Design the forearm of a large robot. Take x forward from the elbow axis; the arm's own axis lies 115 mm above it. On one side, at y = −118, sits the elbow gear (272 mm spigot, 20 M12 on 299 mm), on the other, at y = 25, its motor (114.3 mm pilot, four M12 on 200 mm). At x = 935 the wrist plugs in (190 mm spigot, 12 M10 on 211 mm) with a 200 mm long motor behind it that needs access to its plugs. Two more motors (110 mm pilot, four M8 on 145 mm) stand on the rear face at x = −155, at y = ±67.5 and 39 mm above the arm's axis; their 25 mm shafts run forward to the wrist. The elbow drives with up to 12.25 kNm. Every kilogram here loads two axes behind it. Fitters screw valves on top. The elbow gear runs in oil, which the arm holds in, and a 10 mm pin 151 mm below the elbow axis sets its angle. Cables hang on three clips with M6 screws, and those of the motor behind the wrist enter through a 32 mm grommet. Coolant mist; 30 a year.

Weight decides the metal: A356 is little more than a third as heavy as iron. Sand casting round one core makes the long hollow that motors and shafts need.

The tube is an oval of about 240 mm with 12 mm walls. 12.25 kNm gives some 24 N/mm² in it, modest for this alloy. The rear wall is 24 mm, since two motors hang on it.

The awkward place is the elbow. The shafts pass right over the gear's oil room, their undersides 141 mm above the elbow axis. I flatten the roof of that room to 137 mm, so they clear it and the oil stays inside.

A 100 mm hatch reaches the wrist motor's plugs. It lies in the side wall near half height, where bending stresses the metal least. Three pads on top have two M8 threads each for valves. Left as cast, their draft would leave a ridge along the middle, 0.9 mm above the edges, on which a valve would rock. So their edges are cast with 4 mm of stock, and the pads are milled flat at 255 mm above the elbow axis, with 16 mm of thread below. Seats and end faces carry stock for milling.

The model, in FreeCAD:

```python
"""Forearm."""

import math

import FreeCAD as App
import Part
from FreeCAD import Vector

ELBOW_OFFSET = 115
PITCH = {3: 0.5, 4: 0.7, 5: 0.8, 6: 1, 8: 1.25, 10: 1.5, 12: 1.75, 16: 2, 20: 2.5, 24: 3}
OIL_THREAD = (16, 1.5)  # DIN 908
LEAD_IN = 0.5
STOCK, DRAFT, TOOLING_HOLE, DRILL_POINT = 4, 2, 6.6, 118
SLOPE = math.tan(math.radians(DRAFT))
A3_GEAR = {"case": 272, "case_circle": 299, "case_screws": 20}
A3_HUB = -118
A3_SPIGOT = -98
ARM_REAR, ARM_FRONT, ARM_BORE = -155, 935, 190
ARM_ROWS = [
    (ARM_REAR - 10, 28, 234, -145, 145, 5, 0),
    (0, 0, 238, -138, 138, 4, 0),
    (200, -18, 241, -127, 127, 2.8, 0),
    (400, -10, 240, -124, 124, 2.1, 0),
    (800, -6, 236, -121, 121, 2, 0),
    (ARM_FRONT + STOCK, -4, 234, -118, 118, 2, 0),
]
ARM_WALL, ARM_END_WALL, ELBOW_R, A3_MOTOR_Y, ELBOW_CUP, ELBOW_W = 12, 24, 166, 25, 244, 136
ARM_PADS, ARM_PAD_W, ARM_PAD_Z, ARM_LUG = ((-90, 50), (285, 50), (670, 100)), 50, 255, (235, -138, ELBOW_OFFSET)
HATCH_X, HATCH_Z, HATCH_Y, HATCH_D, HATCH_COVER, GROMMET_X, GROMMET_D = 610, 105, 126, 100, 140, 440, 32
WRIST_MODULE = 2
WRIST_TEETH = (18, 60)
SHAFT_ANGLE = 30
SHAFT_CIRCLE = WRIST_MODULE * sum(WRIST_TEETH)
LARGE_MOTOR = {"pilot": 114.3, "circle": 200, "screw": 12}
WRIST_MOTOR = {"pilot": 110, "circle": 145, "screw": 8}
WAYS = {
    "+X": Vector(1, 0, 0), "-X": Vector(-1, 0, 0),
    "+Y": Vector(0, 1, 0), "-Y": Vector(0, -1, 0),
    "+Z": Vector(0, 0, 1), "-Z": Vector(0, 0, -1),
}


class Holes:
    """Equal holes that open toward a way."""

    def __init__(self, way, points, d, depth, kind=None, blind=False, pitch=None):
        self.way, self.points, self.d, self.depth = way, points, d, depth
        self.kind, self.blind, self.pitch = kind, blind, pitch


def facing(way, at=(0, 0, 0)):
    """A placement with its z axis along one of the six ways."""
    z = WAYS[way]
    x = Vector(0, 1, 0) if "X" in way else Vector(1, 0, 0)
    return App.Placement(Vector(*at), App.Rotation(x, z.cross(x), z, "ZXY"))


def placed(shape, on):
    return shape.transformed(on.toMatrix())


def polar(r, angle):
    return r * math.cos(math.radians(angle)), r * math.sin(math.radians(angle))


def spread(axis, centre, offsets):
    """Points about a centre, in the plane across that axis."""
    x, y, z = centre
    return [{"X": (x, y + u, z + v), "Y": (x + u, y, z + v), "Z": (x + u, y + v, z)}[axis] for u, v in offsets]


def ring(axis, centre, d, count, start=0.0):
    return spread(axis, centre, [polar(d / 2, (k + start) * 360 / count) for k in range(count)])


def row(count, pitch):
    return [(k - (count - 1) / 2) * pitch for k in range(count)]


def shifted(points, way, by):
    return [Vector(*p) + WAYS[way] * by for p in points]


def dowel_holes(way, d, *points):
    return Holes(way, list(points), d, d + 4, "ream", True)


def pitch_of(holes):
    return holes.pitch or PITCH.get(holes.d, 0)


def drill_size(holes):
    return {"tap": round(holes.d - pitch_of(holes) + 0.01, 1), "ream": holes.d - 0.3, None: holes.d}[holes.kind]


def drill_depth(holes):
    """To the end of the full diameter."""
    return holes.depth + (2 * pitch_of(holes) if holes.kind == "tap" else 0)


def point_length(d):
    return d / 2 / math.tan(math.radians(DRILL_POINT / 2))


def outline(points, z=0):
    """A closed wire through the corners; a third number rounds that corner."""
    corners = []
    for i, p in enumerate(points):
        at = Vector(p[0], p[1], z)
        if len(p) == 2:
            corners.append([at])
            continue
        before, after = points[i - 1], points[(i + 1) % len(points)]
        a, b = [(Vector(q[0], q[1], z) - at).normalize() for q in (before, after)]
        r, half = p[2], a.getAngle(b) / 2
        middle = at + (a + b).normalize() * (r / math.sin(half) - r)
        corners.append([at + a * (r / math.tan(half)), middle, at + b * (r / math.tan(half))])
    edges = []
    for corner, following in zip(corners, corners[1:] + corners[:1]):
        if len(corner) == 3:
            edges.append(Part.Arc(*corner).toShape())
        edges.append(Part.makeLine(corner[-1], following[0]))
    return Part.Wire(edges)


def turned(profile, on=App.Placement()):
    """A solid of revolution from (radius, height) corners; a third number rounds that corner."""
    face = Part.Face(outline(profile)).rotated(Vector(0, 0, 0), Vector(1, 0, 0), 90)
    return placed(face.revolve(Vector(0, 0, 0), Vector(0, 0, 1), 360), on)


def rod(d, z0, z1, on):
    return placed(Part.makeCylinder(d / 2, z1 - z0, Vector(0, 0, z0)), on)


def prism(points, z0, z1, on=App.Placement()):
    return placed(Part.Face(outline(points, z0)).extrude(Vector(0, 0, z1 - z0)), on)


def oblong(w, h, r):
    return [(a * w / 2, b * h / 2, r) for a, b in ((-1, -1), (1, -1), (1, 1), (-1, 1))]


def drafted(w, h, r, length, on):
    """An oblong boss of that size at its tip, which grows by the draft toward the plane."""
    grow = length * SLOPE
    base = outline(oblong(w + 2 * grow, h + 2 * grow, r + grow))
    return placed(Part.makeLoft([base, outline(oblong(w, h, r), length)], True, True), on)


def seat(way, points, d, height):
    cutter = turned([(0, 0), (d / 2, 0), (d / 2, height), (0, height)])
    return [placed(cutter, facing(way, p)) for p in points]


def fit(way, points, d, height):
    """A seat with a lead-in, for a bearing, seal or spigot."""
    r = d / 2
    cutter = turned([(0, 0), (r, 0), (r, height - LEAD_IN), (r + LEAD_IN, height), (0, height)])
    return [placed(cutter, facing(way, p)) for p in points]


def flat(way, points, length, width, height, corner):
    return [prism(oblong(length, width, corner), 0, height, facing(way, p)) for p in points]


def drilled(f):
    """The cutters for a set of holes."""
    r, deep = drill_size(f) / 2, drill_depth(f)
    profile = [(0, 0)]
    if f.kind == "ream":
        profile += [(f.d / 2 + LEAD_IN, 0), (f.d / 2, -LEAD_IN)]
    else:
        profile += [(f.d / 2, 0)]
    profile += [(f.d / 2, -f.depth)]
    if f.blind:
        if f.kind:
            profile += [(r, -f.depth)]
        if f.kind == "tap":
            profile += [(r, -deep)]
        profile += [(0, -deep - point_length(2 * r))]
    else:
        profile += [(0, -f.depth)]
    cutter = turned(profile)
    return [placed(cutter, facing(f.way, p)) for p in f.points]


def even(rows, count=16):
    """Rows at even steps, on curves that pass through the given ones and never overshoot them."""
    steps = [b[0] - a[0] for a, b in zip(rows, rows[1:])]
    rates = [[(v - u) / h for u, v in zip(a, b)] for a, b, h in zip(rows, rows[1:], steps)]
    slopes = [rates[0], *([2 * p * q / (p + q) if p * q > 0 else 0 for p, q in zip(a, b)] for a, b in zip(rates, rates[1:])), rates[-1]]
    out = []
    for i in range(count):
        s, k = i * sum(steps) / (count - 1), 0
        while k < len(steps) - 1 and s > steps[k]:
            s, k = s - steps[k], k + 1
        t, h = s / steps[k], steps[k]
        out.append([(1 + 2 * t) * (1 - t) ** 2 * a + t * (1 - t) ** 2 * h * p + t * t * (3 - 2 * t) * b + t * t * (t - 1) * h * q
                    for a, b, p, q in zip(rows[k], rows[k + 1], slopes[k], slopes[k + 1])])
    return out


def spline_poles(points, start, end):
    """Poles of the cubic spline through points at the parameters 0, 1, 2..., with these end derivatives."""
    first, last = points[0] + start * (1 / 3), points[-1] - end * (1 / 3)
    inner = [p * 6 for p in points[1:-1]]
    inner[0] = inner[0] - first * 1.5
    inner[-1] = inner[-1] - last * 1.5
    pivots = [3.5] + [4.0] * (len(inner) - 2) + [3.5]
    for i in range(1, len(inner)):
        inner[i] = inner[i] - inner[i - 1] * (1 / pivots[i - 1])
        pivots[i] -= 1 / pivots[i - 1]
    inner[-1] = inner[-1] * (1 / pivots[-1])
    for i in reversed(range(len(inner) - 1)):
        inner[i] = (inner[i] - inner[i + 1]) * (1 / pivots[i])
    return [points[0], first, *inner, last, points[-1]]


def oval_section(x, y0, y1, z0, z1, n, mid):
    """The outline across X: n is 2 for an ellipse and 6 for nearly a square; both halves lean in from mid by the draft."""
    y, half, edges = (y0 + y1) / 2, (y1 - y0) / 2, []
    for high in (z1 - mid, z0 - mid):
        lean = SLOPE * abs(high)
        turns = [k * math.pi / 400 for k in range(401)]
        rise = [abs(math.sin(t)) ** (2 / n) if 0 < k < 400 else 0 for k, t in enumerate(turns)]
        fine = [Vector(x, y + (half - lean * r) * math.copysign(abs(math.cos(t)) ** (2 / n), math.cos(t)), mid + high * r) for t, r in zip(turns, rise)]
        run = [0.0]
        for a, b in zip(fine, fine[1:]):
            run.append(run[-1] + (b - a).Length)
        points = [fine[0]]
        for k in range(1, 12):
            s = run[-1] * k / 12
            i = max(j for j in range(400) if run[j] <= s)
            points.append(fine[i] + (fine[i + 1] - fine[i]) * ((s - run[i]) / (run[i + 1] - run[i])))
        points.append(fine[-1])
        start, end = [Vector(0, -lean, way * high).normalize() * (run[-1] / 12) for way in (1, -1)]
        poles = spline_poles(points, start, end)
        if high < 0:
            poles.reverse()
        curve = Part.BSplineCurve()
        curve.buildFromPolesMultsKnots(poles, [4] + [1] * 11 + [4], [float(k) for k in range(13)], False, 3)
        edges.append(curve.toShape())
    return Part.Wire(edges)


def oval_body(rows, wall=0):
    sections = [oval_section(x, y0 + wall, y1 - wall, z0 + wall, z1 - wall, n, mid) for x, y0, y1, z0, z1, n, mid in even(rows)]
    return Part.makeLoft(sections, True, False, False, 8).rotated(Vector(0, 0, 0), Vector(1, 0, 0), 90)


def motor_taps(motor, way, centre, depth):
    return Holes(way, ring(way[1], centre, motor["circle"], 4, 0.5), motor["screw"], depth, "tap", True)


def oil_port(way, depth, *points):
    return Holes(way, list(points), OIL_THREAD[0], depth, "tap", False, OIL_THREAD[1])


def boss(d, length, on, edge=3):
    """A round boss of that diameter at its tip, which grows by the draft toward the plane."""
    return turned([(0, 0), (d / 2 + length * SLOPE, 0), (d / 2, length, edge), (0, length)], on)


SHAFTS = [polar(SHAFT_CIRCLE / 2, 180 - SHAFT_ANGLE), polar(SHAFT_CIRCLE / 2, SHAFT_ANGLE)]
WRIST_MOTORS_AT = spread("X", (ARM_REAR, 0, ELBOW_OFFSET), SHAFTS)
WRIST_MOTOR_TAPS = [motor_taps(WRIST_MOTOR, "-X", at, 16) for at in WRIST_MOTORS_AT]
A3_CASE_TAPS = Holes("-Y", ring("Y", (0, A3_HUB, 0), A3_GEAR["case_circle"], A3_GEAR["case_screws"], 0.5), 12, 32, "tap", True)  # the screws enter 2.4 d
A3_MOTOR_TAPS = motor_taps(LARGE_MOTOR, "+Y", (0, A3_MOTOR_Y, 0), 22)
A3_OIL_TAP = oil_port("+Y", A3_MOTOR_Y, (-104, A3_MOTOR_Y, 0), (0, A3_MOTOR_Y, -104))
A3_CASE_DOWEL = dowel_holes("-Y", 10, (0, A3_HUB, -151))
ARM_PAD_TAPS = Holes("+Z", [(x + u, 0, ARM_PAD_Z) for x, length in ARM_PADS for u in row(2, length - 26)], 8, 16, "tap", True)  # for valves and hose holders
WRIST_TAPS = Holes("+X", ring("X", (ARM_FRONT, 0, ELBOW_OFFSET), 211, 12, 0.5), 10, 31, "tap", True)
HATCH_TAPS = Holes("+Y", ring("Y", (HATCH_X, HATCH_Y, HATCH_Z), 122, 4, 0.5), 6, 12, "tap", True)
NEAR_CLIP_TAP = Holes("-Y", [(375, -128, 100)], 6, 12, "tap", True)
FAR_CLIP_TAPS = Holes("+Y", [(270, 130, 120), (-70, 146, 185)], 6, 12, "tap", True)
GROMMET_AT = (GROMMET_X, HATCH_Y, 90)
ARM_REAR_TOOLING = [(ARM_REAR - 11, 0, z) for z in (146, 166, 186)]
ARM_TOOLING = [
    *[Holes(way, shifted([(x, 0, z) for x, z in ((-40, 181), (215, 70), (215, 155))], way, 150), TOOLING_HOLE, 70) for way in ("-Y", "+Y")],
    Holes("-X", ARM_REAR_TOOLING, 16, 17, None, True),
    Holes("-X", ARM_REAR_TOOLING, TOOLING_HOLE, 40),
]
ARM_HOLES = [
    A3_CASE_TAPS, A3_CASE_DOWEL, ARM_PAD_TAPS, A3_MOTOR_TAPS, A3_OIL_TAP, WRIST_TAPS, HATCH_TAPS,
    NEAR_CLIP_TAP, FAR_CLIP_TAPS, *WRIST_MOTOR_TAPS, Holes("+Y", [GROMMET_AT], GROMMET_D, 30),
]


def arm_cuts():
    cuts = [
        *seat("-Y", [(0, A3_HUB, 0)], 2 * ELBOW_R + 6, 8),
        *fit("-Y", [(0, A3_SPIGOT + 1, 0)], A3_GEAR["case"], A3_SPIGOT - A3_HUB + 1),
        *seat("-Y", NEAR_CLIP_TAP.points, 34, STOCK + 1),
        # feet to stand on in the mill
        *seat("-Y", [(-135, -141.5, 150)], 120, STOCK),
        *seat("-X", [(-ELBOW_R, -50, 0)], 150, STOCK + 1),
        *seat("+Y", [(0, A3_MOTOR_Y, 0)], 236, STOCK + 1),
        *fit("+Y", [(0, -12, 0)], LARGE_MOTOR["pilot"], A3_MOTOR_Y + 12),
        *seat("+Y", [(HATCH_X, HATCH_Y, HATCH_Z)], HATCH_COVER + 8, STOCK + 1),
        *seat("+Y", FAR_CLIP_TAPS.points, 34, STOCK + 1),
        *seat("+Y", [GROMMET_AT], 56, STOCK + 1),
        *flat("-X", [(ARM_REAR, 0, 166)], 330, 164, 16, 10),
        *fit("-X", shifted(WRIST_MOTORS_AT, "+X", 8), WRIST_MOTOR["pilot"], 8),
        *seat("+X", [(ARM_FRONT, 0, ELBOW_OFFSET)], 250, STOCK + 1),
        *fit("+X", [(ARM_FRONT - 42, 0, ELBOW_OFFSET)], ARM_BORE, 42),
    ]
    for x, length in ARM_PADS:
        cuts += flat("+Z", [(x, 0, ARM_PAD_Z)], length + 10, ARM_PAD_W + 10, STOCK + 1, 5)  # takes off the ridge that the draft leaves
    for holes in ARM_TOOLING + ARM_HOLES:
        cuts += drilled(holes)
    return cuts


def arm_skin():
    face, cup = A3_HUB - STOCK, ELBOW_CUP / 2
    skin = oval_body(ARM_ROWS)
    skin = skin.common(prism([(ARM_REAR - 3, -160), (ARM_REAR - 9, 0), (ARM_REAR - 3, 160), (1000, 160), (1000, -160)], -100, 300))
    skin = skin.cut(turned([(0, face + 1), (ELBOW_R + 2, face + 1), (ELBOW_R + 30, face - 40), (0, face - 40)], facing("+Y")))
    skin = skin.fuse(turned([(0, face), (ELBOW_R, face), (ELBOW_R + 4, 0), (cup + 22, 60, 80), (cup + 16, ELBOW_W, 5), (0, ELBOW_W)], facing("+Y")))
    skin = skin.fuse(boss(HATCH_COVER, 70, facing("+Y", (HATCH_X, HATCH_Y + STOCK - 70, HATCH_Z))))
    for way in ("-Y", "+Y"):
        skin = skin.fuse([drafted(length, 40, 5, ARM_PAD_W / 2, facing(way, (x, 0, ARM_PAD_Z + STOCK - 20))) for x, length in ARM_PADS])
    skin = skin.fuse(drafted(70, 36, 12, 30, facing("-Y", shifted([ARM_LUG], "+Y", 30)[0])))
    for way, points, d in (("-Y", NEAR_CLIP_TAP.points, 26), ("+Y", FAR_CLIP_TAPS.points, 26), ("+Y", [GROMMET_AT], 48)):
        skin = skin.fuse([boss(d, 36, facing(way, p), 2) for p in shifted(points, way, STOCK - 36)])
    skin = skin.removeSplitter()
    skin = skin.cut(turned([(0, -1), (51, -1), (53, A3_MOTOR_Y + STOCK), (cup, A3_MOTOR_Y + STOCK, 3), (cup + 5, 170), (0, 170)], facing("+Y")))
    # The A3 gear's oil room is flattened under the wrist's shafts.
    oil_room = turned([(0, -170), (134, -170), (131, 0, 4), (0, 0)], facing("+Y"))
    skin = skin.cut(oil_room.common(prism([(-170, -150), (0, -150), (0, 122), (-170, 126)], -150, 150, facing("+X"))))
    skin = skin.fuse([boss(24, 10, facing("-Y", (x, 0, z))) for x, _, z in A3_MOTOR_TAPS.points])
    return skin.removeSplitter()


def arm_rooms():
    on_axis = facing("+X", (0, 0, ELBOW_OFFSET))
    room = oval_body(ARM_ROWS, ARM_WALL)
    room = room.common(turned([(0, ARM_REAR + ARM_END_WALL), (220, ARM_REAR + ARM_END_WALL), (220, ARM_FRONT - 300), (85, ARM_FRONT - 16), (0, ARM_FRONT - 16)], on_axis))
    room = room.cut([
        turned([(0, -170), (ELBOW_R + 18, -170), (ELBOW_R + 18, -108), (ELBOW_R - 4, -84, 6), (0, -84)], facing("+Y")),
        rod(288, -100, 170, facing("+Y")).common(Part.makeBox(300, 340, 287, Vector(-150, -170, -150))),
    ])
    room = room.cut([rod(26, -24, 10, facing(h.way, p)) for h in (NEAR_CLIP_TAP, FAR_CLIP_TAPS) for p in h.points])
    room = room.cut(rod(HATCH_COVER, -22, 10, facing("+Y", (HATCH_X, HATCH_Y, HATCH_Z))))
    room = room.fuse(rod(ARM_BORE - 2 * STOCK, ARM_FRONT - 60, ARM_FRONT + 10, on_axis))
    room = room.fuse([rod(60, -12, 40, facing("+X", p)) for p in WRIST_MOTORS_AT])
    room = room.fuse(rod(HATCH_D, 60, HATCH_Y + STOCK + 1, facing("+Y", (HATCH_X, 0, HATCH_Z))))
    return room.removeSplitter()


part = arm_skin().cut(arm_rooms())
part = part.cut(arm_cuts())

result = part.removeSplitter()
Part.show(result)
```
